The crown of the robot's head needs a dark trim pad. It has a practical job too: the front and rear head shells meet there, and each leaves a moulding mark beside the seam, within 3.5 mm of the middle.

Take the seam as y = 0, with the rear at +y. The crown is at z = 131.0 there, and falls to 130.5 at y = -8 and to 130.8 at y = 5. Both shells are 2.0 mm thick. The front shell's edge has two notches, 4.2 mm wide and 1.9 mm deep in y, at x = ±9. The pad is put on before the rear shell is brought up to the front one, and must be held once they are screwed together. Decorative grooves run over the crown at x = ±30.3; stay between them, and no more than 3 mm above the crown.

It carries no load beyond curious fingers. 100,000 a year.

The two shells can do the fastening. The pad has two legs, 4 × 1.8 mm, that drop into the front shell's notches, and each ends in a foot that points 4 mm to the rear. When the rear shell closes, its wall slides over the feet with about 0.1 mm to spare at their tips, and the pad is trapped without screw or glue.

It is moulded in black ABS. The base is 36.6 × 13.6 mm, and the sides slope in to a top of 31.4 × 9.8 mm, 1.6 mm above the crown, which gives fingers little to grip. The underside follows the crown in front of the seam and runs straight on behind it, so that the rear shell can slide under; the gap there grows to about 0.2 mm at the pad's rear edge.

A shallow recess, 7 mm square, stays 0.4 mm off the crown in the middle. Without it the pad would ride on the shells' gate marks. The feet are undercut from above, so the tool needs one slide.

CAD program (CadQuery, mm):

```python
"""Top pad."""

import math
import cadquery as cq

WALL = 2.0  # head and body shells
DRAFT = 1.0
HEAD_ROWS = [(0, 44.8, 63.6, 131.0), (-8, 44.6, 63.8, 130.5), (-16, 44.3, 64.0, 129.6), (-24, 43.9, 64.4, 128.3), (-36, 43.1, 65.3, 125.8)]
HEAD_FULL = 3.8
FACE_Y, FACE_Z, FACE_R, BEZEL_ROLL = -33, 88.5, 130, 3.2  # the face is part of a sphere
PAD_Y, PAD_BASE, PAD_TOP_FACE, PAD_Z, PAD_LEG_X = -1.5, (36.6, 13.6), (31.4, 9.8), (131.6, 132.6), 9
LEG_W, LEG_T, FOOT_LENGTH, FOOT_T = 4, 1.8, 4, 1.4  # the pad's legs, caught in the seam
SIDES = (-1, 1)
RING_ANGLES = [math.pi * (k / 16 - 0.5) for k in range(32)]
PAD_FOOT_Z = HEAD_ROWS[0][3] - WALL - 0.25


def slope(degrees):
    return math.tan(math.radians(degrees))


def polar(centre, radius, degrees):
    return centre[0] + radius * math.cos(math.radians(degrees)), centre[1] + radius * math.sin(math.radians(degrees))


def oblong(w, h, r, y, z):
    """A rounded rectangle, level at z."""
    return cq.Sketch().rect(w, h).vertices().fillet(r).moved(cq.Location(cq.Vector(0, y, z)))


def block(size, r, start, end, draft=0.0):
    """A rounded square block whose outline shrinks by the draft from start to end."""
    shrink = abs(end - start) * slope(draft)
    top = size - 2 * shrink
    return cq.Workplane("XY").placeSketch(oblong(size, size, r, 0, start), oblong(top, top, r - shrink, 0, end)).loft(ruled=True)


def full_circle(angle, power):
    """A point of a unit outline that is a circle at power 2 and nears a square as the power grows."""
    c, s = math.cos(angle), math.sin(angle)
    size = (abs(c) ** power + abs(s) ** power) ** (1 / power)
    return c / size, s / size


def ring(points):
    return cq.Wire.assembleEdges([cq.Edge.makeSpline(list(points), periodic=True, parameters=list(range(len(points) + 1)))])


def screen(y, half, bottom, top, power):
    """A television-shaped section across y."""
    return ring([cq.Vector(half * u, y, (top + bottom) / 2 + (top - bottom) / 2 * v) for u, v in (full_circle(angle, power) for angle in RING_ANGLES)])


def blend(rows, at):
    """The row at any place, on smooth curves through the given rows that never overshoot them."""
    rates = [[(v - u) / (b[0] - a[0]) for u, v in zip(a, b)] for a, b in zip(rows, rows[1:])]
    slopes = [rates[0], *([2 * p * q / (p + q) if p * q > 0 else 0 for p, q in zip(a, b)] for a, b in zip(rates, rates[1:])), rates[-1]]
    k = sum((at - row[0]) * (rows[1][0] - rows[0][0]) > 0 for row in rows[1:-1])
    h = rows[k + 1][0] - rows[k][0]
    t = (at - rows[k][0]) / h
    return [(1 + 2 * t) * (1 - t) ** 2 * a + t * (1 - t) ** 2 * h * p + t * t * (3 - 2 * t) * b + t * t * (t - 1) * h * q
            for a, b, p, q in zip(rows[k], rows[k + 1], slopes[k], slopes[k + 1])]


def face_y(x, z, inset=0.0):
    return FACE_Y + FACE_R - math.sqrt((FACE_R - inset) ** 2 - x * x - (z - FACE_Z) ** 2)


def head_line(angle, inset):
    """Points on the front skin from the seam, over the rolled bezel, to the middle of the face."""
    u, v = full_circle(angle, HEAD_FULL)

    def on_side(y):
        _, half, bottom, top = blend(HEAD_ROWS, y)
        return cq.Vector((half - inset) * u, y, (top + bottom) / 2 + ((top - bottom) / 2 - inset) * v)

    def on_face(share):
        x, z = (a + (b - a) * share for a, b in zip((corner.x, corner.z), polar((0, FACE_Z), 8, math.degrees(angle))))
        return cq.Vector(x, face_y(x, z, inset), z)

    corner = on_side(FACE_Y)
    for _ in range(6):
        corner = on_side(face_y(corner.x, corner.z, inset))
    roll = BEZEL_ROLL / (on_face(1) - corner).Length
    start, end = on_side(corner.y + BEZEL_ROLL), on_face(roll)
    return [*(on_side(start.y * share) for share in (0, 0.14, 0.28, 0.42, 0.55, 0.67, 0.77, 0.86, 0.94)),
            *(start * (1 - t) ** 2 + corner * (2 * t * (1 - t)) + end * (t * t) for t in (0, 0.19, 0.35, 0.5, 0.65, 0.81, 1)),
            *(on_face(roll + (1 - roll) * share) for share in (0.06, 0.14, 0.24, 0.36, 0.5, 0.66, 0.83, 1))]


def head_front(inset=0.0):
    """The skin of the head's front half."""
    return cq.Solid.makeLoft([ring(points) for points in zip(*(head_line(angle, inset) for angle in RING_ANGLES))])


def head_lip(play, start, end):
    """The head's section at the seam, carried along y. It lies half the wall plus the play inside the skin;
    the pad's play of -WALL / 2 - 0.02 puts it 0.02 outside, to cut the underside behind the seam."""
    (_, half, bottom, top), inset = HEAD_ROWS[0], WALL / 2 + play
    return cq.Solid.makeLoft([screen(y, half - inset, bottom + inset, top - inset, HEAD_FULL) for y in (start, end)], True)


base = oblong(*PAD_BASE, 4, PAD_Y, PAD_Z[0])
top_face = oblong(*PAD_TOP_FACE, 2.2, PAD_Y, PAD_Z[1])
pad = cq.Workplane("XY").placeSketch(base, top_face).loft(ruled=True)
pad = pad.union(cq.Workplane("XY").placeSketch(base).extrude(-2.5))
pad = cq.Workplane(obj=pad.val().cut(head_front(-0.02), head_lip(-WALL / 2 - 0.02, 0, 10)))
pad = pad.cut(block(7, 1, 129, HEAD_ROWS[0][3] + 0.4, DRAFT))  # room for the shells' gate marks
for side in SIDES:
    leg = (
        cq.Workplane("YZ", origin=(side * PAD_LEG_X, 0, 0))
        .polyline([(0, PAD_Z[0] + 0.5), (-LEG_T, PAD_Z[0] + 0.5), (-LEG_T, PAD_FOOT_Z - FOOT_T), (FOOT_LENGTH, PAD_FOOT_Z - FOOT_T),
                   (FOOT_LENGTH, PAD_FOOT_Z), (0, PAD_FOOT_Z)])
        .close()
        .extrude(LEG_W / 2, both=True)
    )
    pad = pad.union(leg)

result = pad
```
